The neck joins the side of an arm joint to the next link and passes oil and cables. Datum: the joint housing's flat, 63 mm wide.

The flat has a central 20 mm port, M8 threads at (±15.5, ±15.5), and 10 mm dowels at (±19, 0) and (0, ±19), standing up to 12.5 mm proud. An O-ring lies in it on a 58 mm circle. On the small joints the end cover stands 10 mm above the flat, its face 42 mm from the port's centre.

From above comes the link's spigot, its 84 mm shoulder at 52 mm. It is 67.94 mm across down to 33 mm, then 65.88 mm down to its tip at 20 mm, with a 2 mm O-ring at 26.7 mm. Four radial M8 threads are at 39 mm, at 45° to the axes. A plug, 20 mm across, must be bonded in with its back at 6.5 mm.

Bending reaches 840 N·m across the flat. Oil inside, sea outside. Twelve a year.

A cup with a thick floor does it: the floor bolts to the housing, and the wall takes the spigot. It is turned from 6061 in two settings, drilled in a jig and anodised.

The floor is 10.5 mm thick, so an M8×20 reaches 9.5 mm into the housing. With 15 kN on each of four screws, the neck tips only at 4 × 15 × 31.6 mm = 1,900 N·m. One edge starts to lift at about 60 × 63 / 6 = 630, so sealing at the 840 peak must be tested. The dowels fit 10.02 mm holes and help against twisting. That leaves about 0.01 mm of play, which a drilling jig can't match on four dowels and anodising would close. So these holes are reamed after anodising, with the neck screwed to its own housing: both parts to 9.97 mm, then the neck alone to 10.02 mm. A short boss enters the port, and the flat underside closes the O-ring. A foot 84 mm across would touch the small joints' end cover, with no gap for tolerances. So its lowest 11 mm is turned down to 83 mm across, which leaves 0.5 mm.

The room above is 60 mm wide, enough for the screw heads. The plug sits in a 20 mm recess over a 16 mm cable way.

The mouth is 68 mm and the seal bore beyond it only 66 mm, joined by a 20° cone. The O-ring therefore passes the four countersunk radial holes without touching them. The wall is 8 mm at those holes.

The model, in FreeCAD:

```python
"""Neck."""

import math
import FreeCAD as App
import Part
from FreeCAD import Vector

CLEARANCE = {3: 3.4, 4: 4.5, 5: 5.5, 6: 6.6, 8: 9, 10: 11, 16: 17.5}  # ISO 273 medium
SUNK_HEAD = 2.24  # ISO 10642 head over thread diameter
UP = Vector(0, 0, 1)


def polar(r, angle, z=0):
    return Vector(r * math.cos(math.radians(angle)), r * math.sin(math.radians(angle)), z)


NARROW_R, NARROW_OUTER = 34, 42
SPIGOT_L = 32
SOCKET_L = 33
RADIAL_Z = 13
SEAL_STEP, STEP_Z, STEP_LEAD = 1, 19, 2.7  # the seal bore is narrower than the pilot, so the O-ring passes the screw holes untouched and goes in over a 20 degree cone
ARM_PLUG_R = 10
ARM_PLUG_L = 13
ARM_PLUG_GAP = 0.5
ARM_PLUG_SEAT = 4
WAY_R = 8
ARM_PLUG_BACK = SPIGOT_L + ARM_PLUG_GAP + ARM_PLUG_L
SIDE_BOLT = 15.5
SIDE_HOLE = 20
DOWEL_SLIP = 10.02
SIDE_DOWEL = 19
NECK_L, NECK_FLOOR = 52, 10.5
FOOT_R, FOOT_L = 41.5, 11  # the foot clears the small joints' end cover, which stands 10 mm above the flat and 42 mm from the port's centre
SIGNS = [(sx, sy) for sx in (1, -1) for sy in (1, -1)]

SIDE_SCREWS = [(sx * SIDE_BOLT, sy * SIDE_BOLT) for sx, sy in SIGNS]
SIDE_DOWELS = [(0, s * SIDE_DOWEL) for s in (1, -1)] + [(s * SIDE_DOWEL, 0) for s in (1, -1)]


def clear(spots, d):
    """Straight holes through the floor of the neck."""
    return [Part.makeCylinder(d / 2, NECK_FLOOR + 2, Vector(x, y, -1)) for x, y in spots]


def sunk(at, along, size, wall, seat=0.2):
    """A countersunk screw hole."""
    r = CLEARANCE[size] / 2
    head = (SUNK_HEAD * size + 2 * seat) / 2
    depth = head - r
    cone = Part.makeCone(head, r, depth, at, along)
    shank = Part.makeCylinder(r, wall - depth, at + along * depth, along)
    return cone.fuse(shank)


def socket_holes(z):
    """The four radial screws of an arm spigot."""
    return [sunk(polar(NARROW_OUTER, a, z), polar(-1, a), 8, NARROW_OUTER - NARROW_R + 1, seat=0.6) for a in (45, 135, 225, 315)]


C = 0.5  # edge break and lead-in


def socket(mouth):
    """From the bottom of an arm socket's seal bore out to its rim."""
    return [
        (NARROW_R - SEAL_STEP, mouth - SOCKET_L),
        (NARROW_R - SEAL_STEP, mouth - STEP_Z - STEP_LEAD),
        (NARROW_R, mouth - STEP_Z),
        (NARROW_R, mouth, 1),
        (NARROW_OUTER, mouth, C),
    ]


def plug_seat(mouth):
    """From the cable way, over the seat of the electric plug and the floor, to the bottom of a socket's seal bore."""
    floor, room = mouth - ARM_PLUG_BACK + ARM_PLUG_SEAT, NARROW_R - 4
    return [
        (WAY_R, mouth - ARM_PLUG_BACK),
        (ARM_PLUG_R, mouth - ARM_PLUG_BACK),
        (ARM_PLUG_R, floor, C),
        (room, floor),
        (room, mouth - SOCKET_L, C),
    ]


def neck_section():
    return [
        (WAY_R, -4, C),
        (SIDE_HOLE / 2 - 0.03, -4, C),
        (SIDE_HOLE / 2 - 0.03, 0),
        (FOOT_R, 0, 1),
        (FOOT_R, FOOT_L),
        (NARROW_OUTER, FOOT_L),
        *reversed(plug_seat(NECK_L) + socket(NECK_L)),
    ]


def outline(points):
    """Face in the XZ plane; a third number on a point is the chamfer of that corner."""
    corners = [Vector(p[0], 0, p[1]) for p in points]
    knots = []
    for k, p in enumerate(points):
        here = corners[k]
        if len(p) > 2:
            for other in (corners[k - 1], corners[(k + 1) % len(corners)]):
                knots.append(here + (other - here).normalize() * p[2])
        else:
            knots.append(here)
    return Part.Face(Part.makePolygon(knots + [knots[0]]))


neck = outline(neck_section()).revolve(Vector(0, 0, 0), UP, 360)
holes = clear(SIDE_SCREWS, CLEARANCE[8]) + clear(SIDE_DOWELS, DOWEL_SLIP) + socket_holes(NECK_L - RADIAL_Z)

result = neck.cut(holes)
Part.show(result)
```
